- Lower half of a small actuator's body, parted at the rod's axis. 50,000 a year.
- Datum: outside of the rear wall, on that axis; x forward, leads on -y.
- Panel 7.4 mm below: four M4 on 11 x 30, centred at x 14.5.
- Upright 4 mm bracket pin at x -4.5, in an 8 mm fork, shared by both halves.
- Gearmotor 10 wide, 12 high, x 2.2 to 26.2, floating; 5 mm tail to x 1.1; two tags 1.5 wide, 4 above and below the axis, to x 1.2.
- Thrust bearing 10 x 4 at x 27.9; shaft parts beside it up to 6.8 across.
- Hard stop for the lead screw's nut, should its limit switching fail: front rib's face, x 33.2.
- Tube 16 x 12 from x 29.2; end forked 9.5 wide, 4.4 deep; 2.2 hole at x 35.5.
- Upright board 0.6 thick, inner face y -5.55: 11 high from x 6 to 24, then 6; notches 1.3 wide at x 17.7.
- Grommet neck 2.6 x 4.2 at y -6.4.
- Four 1.4 mm tapping screws from above, x 1.5 and 27.5, y -9.1 and 7.6, reaching 5.8 down.
- 150 N both ways, 360 N at stall. Spray, -10 to 50 °C.

Thrust enters at the bearing and leaves at the pin or the panel, so the part is a stiff tray with two ribs across it. PA6-GF30 moulds thin ribs that carry this load, and everything opens towards the seam, so the tool needs no slides.

The bearing's seat is 4.2 mm long between a rear rib of 1.6 mm and a front rib of 1.2 mm. At 360 N this half takes 180 N on about 17 mm² of the rear rib, or 11 MPa.

The front rib stands inside the tube's fork. Two lands, each 2.8 mm long, grip the tube by 0.04 mm, and a peg enters its hole. Small ribs hold the gearmotor's sides and the board's notch.

The flange is 25 x 40 x 1.5 mm with 4.5 mm holes. Thin pads above its wings give the other tool half a sloped face to shut on. A 0.6 mm lip along both long walls laps the seam against spray. Pilot holes of 1.15 mm, 6.4 mm deep, let the screws form their thread.

The part in build123d (millimetres):

```python
"""Housing base."""

import math
from build123d import *

PIN_HOLE = 4.2  # running fit in both eyes for a 4 mm clevis pin, ISO 2341
PIN_EDGE = 4.5  # pin hole to the tip of its eye
LEAD_IN = 0.3
HOUSING_L, HOUSING_H = 37.4, 14.8
AXIS_Z = HOUSING_H / 2
NARROW_Y, WIDE_Y = 9.5, 10.5  # the lead side is the wider
STEP_X, STEP_L = 28.4, 1  # where the wide side steps in
CORNER_R = 0.5
DRAFT, INNER_DRAFT, SHUT_OFF = 1, 0.5, 3
WALL, REAR_WALL, RIB = 1.4, 1.2, 1
ROOM_H, POCKET_R, FLOOR_R = 6.1, 0.4, 0.3  # seam to floor and its corners
REAR_EYE_W, REAR_EYE_T, REAR_EYE_R, REAR_BLEND = 10, 7.8, 3, 1.2
REAR_PIN_X = -4.5
LEAD_Y = -6.4
GROMMET_W = 2.6
GROMMET_H, GROMMET_NECK, GROMMET_SQUEEZE, GROMMET_R = 5.6, 4.2, 0.15, 0.8
LAP_W = 0.6
LAP_H = 0.8
LAP_X = (4.2, 24.8)
COVER_SCREWS = [(x, y) for x in (1.5, 27.5) for y in (-9.1, 7.6)]
PILOT_D = 1.15
PILOT_DEPTH = 6.4
BOSS_L = 5
BOSS_W = 2.8
RECESS_W, RECESS_H = 3.1, 1.2
SEAT_WALL = 0.9  # round and under each recess of the upper half; here it only thickens the floor
FLANGE_X, FLANGE_L, FLANGE_W, FLANGE_T, FLANGE_R = 14.5, 25, 40, 1.5, 5
FLANGE_HOLE, FLANGE_PITCH = 4.5, (11, 30)  # clearance for M4, ISO 273
PAD, PAD_R = 0.3, 0.6  # wall above each wing, and its root
GEARBOX_X = 26.2
MOTOR_W = 10
GEARBOX_L = 9
MOTOR_PLAY, TAIL_ROOM = 0.1, 0.4  # the gearmotor floats, so that no thrust reaches its gears
MOTOR_BOSS_L = 0.8
TAIL_D = 5
TAG_Z = 4
BEARING_D = 10
BEARING_W = 4
COUPLING_COLLAR_D = 6.8
COUPLING_COLLAR_L = 0.8
COUPLING_X = GEARBOX_X + MOTOR_BOSS_L + MOTOR_PLAY
BEARING_X = COUPLING_X + COUPLING_COLLAR_L
SEAT_PLAY = 0.2
RIB_HOLE, FRONT_RIB, CRADLE_Z = COUPLING_COLLAR_D + 0.2, 1.2, 3.4
SEAT_X = BEARING_X - SEAT_PLAY / 2, BEARING_X + BEARING_W + SEAT_PLAY / 2
STOP_X = SEAT_X[1] + FRONT_RIB
TUBE_W, TUBE_H, TUBE_R = 16, 12, 1
TUBE_WALL = 0.9
GUIDE_W = 9.5
GUIDE_H = TUBE_H - 2 * TUBE_WALL
SLOT_Y = 6.15
SLOT_H = 6.3
TUBE_X = 29.2  # its forked end passes the bearing's cradle and reaches the front screws
FORK_PLAY = 0.1
PEG_HOLE, PEG_AT, PEG_PLAY = 2.2, 6.3, 0.15
LAND, TUBE_GRIP, SOCKET_RELIEF = 2.8, 0.04, 0.1  # two lands of the socket grip the tube
BOARD_T = 0.6
BOARD_X = 6
BOARD_PLAY = 0.15
EDGE_Z = 4.2
BOARD_FACE_Y = SLOT_Y - BOARD_T
PAD_AT = 2.3
UP = (Align.CENTER, Align.CENTER, Align.MIN)
DOWN = (Align.CENTER, Align.CENTER, Align.MAX)


def strip(x0, x1, y0, y1):
    """A rectangle by its sides."""
    with BuildSketch() as sketch:
        with Locations((x0, y0)):
            Rectangle(x1 - x0, y1 - y0, align=Align.MIN)
    return sketch.sketch


def round_bar(x0, x1, d):
    """A cylinder along x."""
    with BuildPart() as bar:
        with BuildSketch(Plane.YZ.offset(x0)):
            Circle(d / 2)
        extrude(amount=x1 - x0)
    return bar.part


def tube_outline(grow=0):
    with BuildSketch() as outline:
        Circle(TUBE_W / 2 + grow)
        Rectangle(2 * TUBE_W, TUBE_H + 2 * grow, mode=Mode.INTERSECT)
        fillet([v for v in outline.vertices() if abs(v.Y) > 1], TUBE_R + grow)
    return outline.sketch


def housing_skin():
    """The outside of one half, from the seam up."""
    with BuildPart() as skin:
        with BuildSketch() as plan:
            Polygon((0, -WIDE_Y), (STEP_X, -WIDE_Y), (STEP_X + STEP_L, -NARROW_Y), (HOUSING_L, -NARROW_Y),
                    (HOUSING_L, NARROW_Y), (0, NARROW_Y), align=None)
            fillet(plan.vertices(), CORNER_R)
        extrude(amount=AXIS_Z, taper=DRAFT)
        with BuildSketch() as eye:
            add(strip(REAR_PIN_X - PIN_EDGE, REAR_WALL, -REAR_EYE_W / 2, REAR_EYE_W / 2))
            fillet(eye.vertices().group_by(Axis.X)[0], REAR_EYE_R)
        extrude(amount=REAR_EYE_T / 2, taper=DRAFT)
        root = skin.edges(Select.NEW).filter_by(lambda edge: edge.center().Z > RIB and abs(edge.center().X) < CORNER_R)
        fillet(root, REAR_BLEND)
    return skin.part


def housing_pocket(face):
    with BuildPart() as pocket:
        extrude(face, amount=ROOM_H)
        draft(pocket.faces().filter_by(Plane.XY, reverse=True), Plane.XY, INNER_DRAFT)
        fillet(pocket.edges().group_by(Axis.Z)[-1], FLOOR_R)
    return pocket.part


def rib(x0, x1, y0, y1, tip, edge=0.2):
    """Stands from the floor to that height above the seam, with draft and a lead-in."""
    grow = (AXIS_Z - tip) * math.tan(math.radians(INNER_DRAFT))
    with BuildPart() as blade:
        loft([Plane.XY.offset(z) * strip(x0 - out, x1 + out, y0 - out, y1 + out) for z, out in ((tip, -edge), (tip + 2 * edge, 0), (AXIS_Z, grow))], ruled=True)
    return blade.part


def recess_plan(x, y, grow=0):
    """Plan of a screw head's recess, which only the upper half has; this half keeps the thicker floor round it."""
    reach = RECESS_W if x < RECESS_W else 0
    with BuildSketch() as plan:
        with Locations((x - reach / 2, y + math.copysign(RECESS_W / 2, y))):
            RectangleRounded(RECESS_W + reach + 2 * grow, 2 * RECESS_W + 2 * grow, RECESS_W / 2 - 0.05 + grow)
    return plan.sketch


def motor_room():
    side_y, gear_y, gearbox_rear = NARROW_Y - WALL, MOTOR_W / 2 + MOTOR_PLAY, GEARBOX_X - GEARBOX_L
    with BuildSketch() as plan:
        add(strip(REAR_WALL, GEARBOX_X, WALL - WIDE_Y, side_y))
        with Locations(*COVER_SCREWS):
            Rectangle(BOSS_L, BOSS_W, mode=Mode.SUBTRACT)
        fillet(plan.vertices(), POCKET_R)
    with BuildPart() as room:
        add(housing_pocket(plan.face()))
        for x in (BOARD_X, gearbox_rear, GEARBOX_X - RIB):  # these hold the gearmotor's flats
            add(rib(x, x + RIB + (x > gearbox_rear) * RIB, gear_y, NARROW_Y, RIB), mode=Mode.SUBTRACT)
        add(rib(GEARBOX_X - RIB, GEARBOX_X + RIB, -WIDE_Y, -gear_y, SLOT_H / 2), mode=Mode.SUBTRACT)
        add(rib(gearbox_rear, gearbox_rear + RIB, -WIDE_Y, -gear_y, EDGE_Z), mode=Mode.SUBTRACT)
        add(rib(BOARD_X + PAD_AT, BOARD_X + PAD_AT + RIB, -WIDE_Y, -SLOT_Y - BOARD_PLAY, EDGE_Z), mode=Mode.SUBTRACT)  # this rib and the next hold the board's 11 mm high part
        add(rib(BOARD_X + 2 * PAD_AT, BOARD_X + 2 * PAD_AT + RIB, BOARD_PLAY - BOARD_FACE_Y, BOARD_PLAY + RIB - BOARD_FACE_Y, EDGE_Z), mode=Mode.SUBTRACT)
        add(rib(0, BOARD_X - RIB / 2, -gear_y - RIB, -gear_y, EDGE_Z), mode=Mode.SUBTRACT)  # ties the rear eye to the floor, over the leads' notch
        for x, y in COVER_SCREWS:
            extrude(Plane.XY.offset(AXIS_Z - RECESS_H - SEAT_WALL) * recess_plan(x, y, SEAT_WALL), amount=SEAT_WALL, mode=Mode.SUBTRACT)
        with BuildSketch():  # room for the motor's tail and tags, in front of the eye
            add(strip(REAR_WALL - TAIL_ROOM, REAR_WALL + RIB, -TAIL_D / 2 - LEAD_IN, TAIL_D / 2 + LEAD_IN))
        extrude(amount=TAG_Z + TAIL_ROOM, taper=INNER_DRAFT)
    return room.part


def tube_socket():
    """The cover's screws draw it shut. The bearing's cradle and front rib stand in the tube's fork."""
    half, peg = GUIDE_W / 2 - FORK_PLAY, (PEG_HOLE - PEG_PLAY) / 2
    with BuildPart() as socket:
        with BuildSketch(Plane.YZ.offset(TUBE_X)):
            add(tube_outline(-TUBE_GRIP))
        extrude(amount=HOUSING_L + 2 - TUBE_X)
        with BuildSketch(Plane.YZ.offset(TUBE_X + LAND)):
            add(tube_outline(SOCKET_RELIEF))
        extrude(amount=HOUSING_L - TUBE_X - 2 * LAND)
        with BuildSketch(Plane.XY.offset(ROOM_H + SOCKET_RELIEF)) as cradle:
            add(strip(GEARBOX_X, STOP_X, -half, half))
            fillet(cradle.vertices().group_by(Axis.X)[-1], CORNER_R)
        extrude(amount=-AXIS_Z, taper=INNER_DRAFT, mode=Mode.SUBTRACT)
        with Locations((TUBE_X + PEG_AT, 0, GUIDE_H / 2 + 0.1)):  # peg in the tube's hole
            Cone(peg - 0.2, peg, 0.2, align=UP, mode=Mode.SUBTRACT)
        with Locations((TUBE_X + PEG_AT, 0, GUIDE_H / 2 + 0.3)):
            Cylinder(peg, WALL, align=UP, mode=Mode.SUBTRACT)
    return socket.part


def bearing_seat():
    """With the holes through both ribs, and the board's way past it."""
    r = (BEARING_D + SEAT_PLAY) / 2
    with BuildPart() as seat:
        add(round_bar(GEARBOX_X - RIB, STOP_X + RIB, RIB_HOLE))
        add(round_bar(*SEAT_X, 2 * r))
        loft([strip(SEAT_X[0] - LEAD_IN, SEAT_X[1] + LEAD_IN, LEAD_IN - r, r - LEAD_IN),
              Plane.XY.offset(2 * LEAD_IN) * strip(*SEAT_X, LEAD_IN - r, r - LEAD_IN)])
        with BuildSketch():
            add(strip(GEARBOX_X - 2 * RIB, TUBE_X + RIB, -SLOT_Y - LEAD_IN, LEAD_IN - BOARD_FACE_Y))
        extrude(amount=SLOT_H / 2, taper=INNER_DRAFT)
        with BuildSketch():  # no feather edges beside the seat
            add(strip(TUBE_X, SEAT_X[1], -r, r))
            add(strip(SEAT_X[0], TUBE_X + RIB, -SLOT_Y, 0))
        extrude(amount=CRADLE_Z)
    return seat.part


def housing_room():
    """The inside of one half, from the seam up; its openings run 2 past the skin."""
    with BuildPart() as room:
        add([motor_room(), tube_socket(), bearing_seat()])
        with BuildSketch(Plane.YZ.offset(-2)):  # notch that squeezes the grommet onto the leads
            with Locations((LEAD_Y, 0)):
                RectangleRounded(GROMMET_W, GROMMET_NECK - 2 * GROMMET_SQUEEZE, GROMMET_R)
        extrude(amount=2 + REAR_WALL + POCKET_R)
        with BuildSketch(Plane.YZ.offset(-2)) as relief:  # the eye's blend leaves room for the grommet's lip
            with Locations((LEAD_Y, 0)):
                Trapezoid(GROMMET_W + GROMMET_SQUEEZE, GROMMET_H / 2 + GROMMET_R, 90 - SHUT_OFF, align=(Align.CENTER, Align.MIN))
            fillet(relief.vertices().group_by(Axis.Y)[-1], GROMMET_R)
        extrude(amount=2)
        with Locations((REAR_PIN_X, 0, 0)):
            Cylinder(PIN_HOLE / 2, REAR_EYE_T / 2, align=UP)
        split(bisect_by=Plane.XY)
    return room.part


def lap_plan(play):
    """The lips on both long walls."""
    with BuildSketch() as plan:
        add(strip(LAP_X[0] - play, LAP_X[1] + play, NARROW_Y - WALL - 2 * play, NARROW_Y - WALL + LAP_W + play))
        add(strip(LAP_X[0] - play, LAP_X[1] + play, WALL - WIDE_Y - LAP_W - play, WALL - WIDE_Y + 2 * play))
    return plan.sketch


def base_room():
    with BuildPart() as room:
        add(mirror(housing_room(), Plane.XY, mode=Mode.PRIVATE))
        with Locations(*COVER_SCREWS):
            Cylinder(PILOT_D / 2, PILOT_DEPTH, align=DOWN)
            Cone(PILOT_D / 2, PILOT_D / 2 + 0.2, LEAD_IN, align=DOWN)
    return room.part


def above_flange():
    """The space over the flange up to the seam; its sides lean out, and so do the ends of the pads."""
    rise = AXIS_Z - FLANGE_T
    lean = rise * math.tan(math.radians(SHUT_OFF))
    with BuildPart() as space:
        for z, grow in ((-rise, 0), (0, lean)):
            with BuildSketch(Plane.XY.offset(z)):
                with Locations((FLANGE_X, 0)):
                    RectangleRounded(FLANGE_L + 2 * grow, FLANGE_W + 2 * grow, FLANGE_R + grow)
        loft(ruled=True)
    return space.part


top, lean = FLANGE_T - AXIS_Z, (AXIS_Z - FLANGE_T) * math.tan(math.radians(DRAFT))
with BuildPart() as pads:
    with BuildSketch(Plane.YZ) as section:
        Polygon((-FLANGE_W / 2, top - 1), (FLANGE_W / 2, top - 1), (FLANGE_W / 2, top), (NARROW_Y + PAD, top), (NARROW_Y + PAD - lean, 0),
                (lean - WIDE_Y - PAD, 0), (-WIDE_Y - PAD, top), (-FLANGE_W / 2, top), align=None)
        fillet([v for v in section.vertices() if abs(v.Y - top) < 0.01 and abs(v.X) < FLANGE_W / 2 - 1], PAD_R)
    extrude(amount=HOUSING_L)
    add(above_flange(), mode=Mode.INTERSECT)
with BuildPart() as base:
    add(mirror(housing_skin(), Plane.XY, mode=Mode.PRIVATE))
    with BuildSketch(Plane.XY.offset(-AXIS_Z)):
        with Locations((FLANGE_X, 0)):
            RectangleRounded(FLANGE_L, FLANGE_W, FLANGE_R)
            with GridLocations(*FLANGE_PITCH, 2, 2):
                Circle(FLANGE_HOLE / 2, mode=Mode.SUBTRACT)
    extrude(amount=FLANGE_T)
    add(pads.part)
    add(base_room(), mode=Mode.SUBTRACT)
    extrude(lap_plan(0), amount=LAP_H, taper=DRAFT)

result = base.part
```
